This plate is the roof of a welded gripping head that clamps a pallet's edge and turns it over. Datum: middle of the rear edge.

- Two clamp cylinders hang under it, 105 ahead and 154 to each side. Each is 95.5 mm square, with four M10 threads on a 72 square, and pushes up with 3.0 kN.
- Nothing may stand above the upper face.
- Sheet sides, 3 thick, stand under it with their outer faces 208 from the middle. They fold round the rear corners with an outside radius of 7.
- Inner webs, 3 thick, stand 102 to 105 from the middle and meet the roof from 11 to 83 ahead.
- The head's front is 155 ahead. Between the cylinders nothing needs a roof over the front 70.
- Hands touch its edges, and every gram counts.
- 40 a year.

Each cylinder lifts the plate between web and side, 100 mm apart. Spread over that span, 3.0 kN gives 38 N m. The web stops 22 mm short of the cylinder's axis, so I count only the 72 mm of plate beside it: roughly 90 MPa at 6 mm.

The screws settle the thickness too. M10 countersunk heads of 20 mm in 12 mm holes need a cone 4 mm deep. Six millimetres leaves 2 under it; a 4 mm plate would end in a knife edge.

The outline, 416 x 155 mm, is laser-cut from S355, which welds readily to the sides. A notch 194 wide and 70 deep takes out the middle of the front and saves 0.6 kg. The rear corners follow the sides' 7 mm radius, and the other corners are rounded to 2. The two side edges get a 1.5 mm bevel where hands meet them. Hands touch the front, notch and rear edges too, and the laser leaves those sharp, so the whole outline is broken by 0.5 mm on both faces before the plate is welded in. The sides, 3 mm thick, still bear on 2.5 mm.

The model, in build123d:

```python
"""Head top. Its front points to -x and its underside lies on z = 0; the brief's datum, the middle of the rear edge, is at x = -42."""

from build123d import *

Z = (0, 0, 1)
SIDES = (-1, 1)


def grid(xs, ys):
    return [(x, y) for x in xs for y in ys]


def both(value):
    return (-value, value)


HEAD_FRONT = -197
HEAD_REAR = -45
HEAD_HALF = 208
HEAD_TOP_T = 6
HEAD_SIDE_T = 3
HEAD_BACK, HEAD_BEND, HEAD_EDGE = HEAD_REAR + HEAD_SIDE_T, 4, 1.5  # each side is folded round the back; the top's edges over the sides are broken
HEAD_BREAK = 0.5  # the whole outline is broken on both faces, since hands touch it
NOTCH_X, NOTCH_HALF = -127, 97
JAW_Y = 154
CLAMP_X = -147
CLAMP_SCREWS, CLAMP_SINK, CLAMP_HOLE = grid(both(36), both(36)), 20, 12  # for DIN 7991 M10
TOP_SCREWS = [(CLAMP_X + x, side * JAW_Y + y) for side in SIDES for x, y in CLAMP_SCREWS]

near = [(HEAD_BACK, -HEAD_HALF), (HEAD_FRONT, -HEAD_HALF), (HEAD_FRONT, -NOTCH_HALF), (NOTCH_X, -NOTCH_HALF)]
with BuildPart() as top:
    with BuildSketch() as plan:
        Polygon(*near, *[(x, -y) for x, y in reversed(near)], align=None)
        fillet(plan.vertices().group_by(Axis.X)[-1], HEAD_BEND + HEAD_SIDE_T)
        corners = plan.vertices().group_by(Axis.X)  # picked afresh, since the first fillet renews the outline
        fillet(corners[0] + corners[1], 2)  # front and notch
    extrude(amount=HEAD_TOP_T, dir=Z)
    rims = top.edges().group_by(Axis.Z)
    chamfer(rims[0] + rims[-1], HEAD_BREAK)
    for side in SIDES:
        split(bisect_by=Plane((0, side * HEAD_HALF, HEAD_TOP_T - HEAD_EDGE), z_dir=(0, -side, -1)))
    with Locations(*[(x, y, HEAD_TOP_T) for x, y in TOP_SCREWS]):
        CounterSinkHole(CLAMP_HOLE / 2, CLAMP_SINK / 2, counter_sink_angle=90)

result = top.part
```
